The nose of a small robot car looks ahead with three infrared pairs and one light sensor. This part holds and aims them and closes the nose. Depths run back from the nose's face, heights from the floor, widths from the centre.
1. Sensors: 3 mm lamps, 4.2 mm long, with a 3.8 mm flange 1 mm thick behind. Pairs sit at 0 and ±14.7 mm, the two lamps of a pair 4.6 mm apart, at height 15.4. The light sensor sits at the centre, height 11.
2. No emitter may shine straight into its receiver.
3. Ribs of the frame stand 5.95 mm deep behind the pairs and take a push from outside.
4. Lower shell: wall 1.8 mm thick; opening 42.6 mm wide from height 11.2 up, with a central notch 11 mm wide down to 6.5. Behind it two screw tubes, 5.9 mm thick, stand at ±7.35 mm, centred 6.75 mm deep. A stop on each, 1 mm wide, reaches forward to 3.2 mm deep and up to height 12.6.
5. The frame's deck closes the top at 20.6. It is 1.6 mm thick, with two slots of 4.1 × 1.3 mm at ±14.7 mm, centred 3.45 mm deep.
6. 20,000 a year, fitted before the lower shell.

Stray light decides the shape. Each lamp of a pair sits in its own 3.2 mm bore, nearly 4.8 mm long, carried on by a sleeve behind the plate. Between the two bores of a pair, 1.4 mm of black ABS remains. The lamp's front stays about half a millimetre behind the face, out of reach of knocks. Its flange ends 0.1 mm short of the frame's rib, so a poke goes into the rib and not into the leads.

The light sensor looks through a slot of 3.4 × 1.3 mm with a flared mouth, in a tab below the pairs.

No screws are needed. Two tenons enter the deck's slots from below, and a 1 mm flange lies between the shell's wall and its two stops, so the panel is shut in once the shell is on. The outline leaves 0.1 mm to the opening all round.

It is injection moulded with the face in the cavity. Pins in the other half form the bores, and no slide is needed.

The part in CadQuery (millimetres):

```python
"""Sensor panel. z = 0 is the floor and y = 0 the middle of the car; the nose's face looks toward -y, with its top edge at y = -35.25."""

import math
import cadquery as cq

DRAFT = 1.0
LEAN = math.tan(math.radians(DRAFT))
WIDTH = 50
LENGTH = 70.5
CORNER_R = 4.5
BOTTOM = 2.2
BAND_Z, BAND = 20.6, 1.6
RIB = 1.2
PANEL_W, PANEL_Z, PANEL_R = 42.4, 11.3, 4
TAB_W, TAB_Z, TAB_R, TAB_FILLET = 10.8, 6.6, 2.8, 1.3
PANEL_BACK, FLANGE, FLANGE_W, FLANGE_TOP = -33.15, 1.0, 38, 12.6
PAIR_PITCH, HOLE_PITCH, HOLE_Z, HOLE_D = 14.7, 4.6, 15.4, 3.2
EMITTER_XS = [k * PAIR_PITCH - HOLE_PITCH / 2 for k in (-1, 0, 1)]
RECEIVER_XS = [x + HOLE_PITCH for x in EMITTER_XS]
SLOT_W, SLOT_H, SLOT_Z = 3.4, 1.3, 11
SLEEVE_D, SLEEVE_END, SLOT_SLEEVE_END = 5.3, -30.4, -29.2
TENON, TENON_Y = (4, 1.2), -31.8  # two on the panel, which enter the deck


def paired(x, y):
    return [(x, y), (-x, y)]


def tub():
    """The car's lower body as a plain tub; its outside shapes the panel's face."""
    plan = cq.Sketch().rect(WIDTH, LENGTH).vertices().fillet(CORNER_R)
    return (
        cq.Workplane("XY", origin=(0, 0, BAND_Z))
        .placeSketch(plan)
        .extrude(BOTTOM - BAND_Z, taper=DRAFT)
    )


def panel_blank():
    half, tab = PANEL_W / 2, TAB_W / 2
    right = [
        (half, BAND_Z),
        (half - (BAND_Z - PANEL_Z) * LEAN, PANEL_Z),
        (tab, PANEL_Z),
        (tab - (PANEL_Z - TAB_Z) * LEAN, TAB_Z),
    ]
    blank = (
        cq.Workplane("XZ", origin=(0, PANEL_BACK, 0))
        .polyline(right + [(-x, z) for x, z in right[::-1]])
        .close()
        .extrude(3)
    )
    for corner, r in zip(right[1:], (PANEL_R, TAB_FILLET, TAB_R)):
        blank = (
            blank.edges("|Y")
            .filter(lambda e: math.dist((abs(e.Center().x), e.Center().z), corner) < 0.01)
            .fillet(r)
        )
    return blank


def panel_bores():
    """Six bores for the infrared pairs, and a blind one behind the slot in the tab."""
    r, face, slot_end = HOLE_D / 2, -LENGTH / 2 + (BAND_Z - HOLE_Z) * LEAN, PANEL_BACK - 0.4
    profile = [
        (0, face - 0.2),
        (r + 0.35, face - 0.2),
        (r, face + 0.15),
        (r, SLEEVE_END - 0.15),
        (r + 0.15, SLEEVE_END),
        (0, SLEEVE_END),
    ]
    bore = cq.Workplane("XY").polyline(profile).close().revolve(360, (0, 0, 0), (0, 1, 0))

    blind = cq.Workplane("XZ", origin=(0, slot_end, SLOT_Z)).circle(r).extrude(slot_end - SLOT_SLEEVE_END)
    slot = cq.Workplane("XZ", origin=(0, slot_end, SLOT_Z)).slot2D(SLOT_W, SLOT_H).extrude(3)
    mouth = -LENGTH / 2 + (BAND_Z - SLOT_Z) * LEAN
    flare = (
        cq.Workplane("XZ", origin=(0, mouth + 0.2, SLOT_Z))
        .slot2D(SLOT_W, SLOT_H)
        .workplane(offset=0.4)
        .slot2D(SLOT_W + 0.8, SLOT_H + 0.8)
        .loft()
    )
    bores = blind.union(slot).union(flare)
    for x in EMITTER_XS + RECEIVER_XS:
        bores = bores.union(bore.translate((x, 0, HOLE_Z)))
    return bores


holes = [(x, HOLE_Z) for x in EMITTER_XS + RECEIVER_XS]
panel = panel_blank().intersect(tub())

# flange behind the shell's wall
for w, h in (
    (FLANGE_W, FLANGE_TOP - PANEL_Z + FLANGE),
    (TAB_W + 2 * FLANGE, FLANGE_TOP - TAB_Z - TAB_R / 2),
):
    panel = panel.union(
        cq.Workplane("XZ", origin=(0, PANEL_BACK, FLANGE_TOP - h / 2)).rect(w, h).extrude(-FLANGE)
    )

for points, end in ((holes, SLEEVE_END), ([(0, SLOT_Z)], SLOT_SLEEVE_END)):
    for x, z in points:  # sleeves keep each emitter's light from its receiver
        panel = panel.union(
            cq.Workplane("XZ", origin=(x, PANEL_BACK, z))
            .circle(SLEEVE_D / 2)
            .extrude(PANEL_BACK - end, taper=DRAFT)
        )
panel = panel.cut(panel_bores())

# Two brackets with tenons, which hold the panel in the deck
reach = TENON_Y + TENON[1] / 2 - PANEL_BACK
brackets = (
    cq.Workplane("XY", origin=(0, 0, BAND_Z))
    .pushPoints(paired(PAIR_PITCH, PANEL_BACK + reach / 2))
    .rect(TENON[0], reach)
    .extrude(-RIB)
)
tenons = (
    cq.Workplane("XY", origin=(0, 0, BAND_Z))
    .pushPoints(paired(PAIR_PITCH, TENON_Y))
    .rect(*TENON)
    .extrude(BAND, taper=5)
)

result = panel.union(brackets).union(tenons)
```
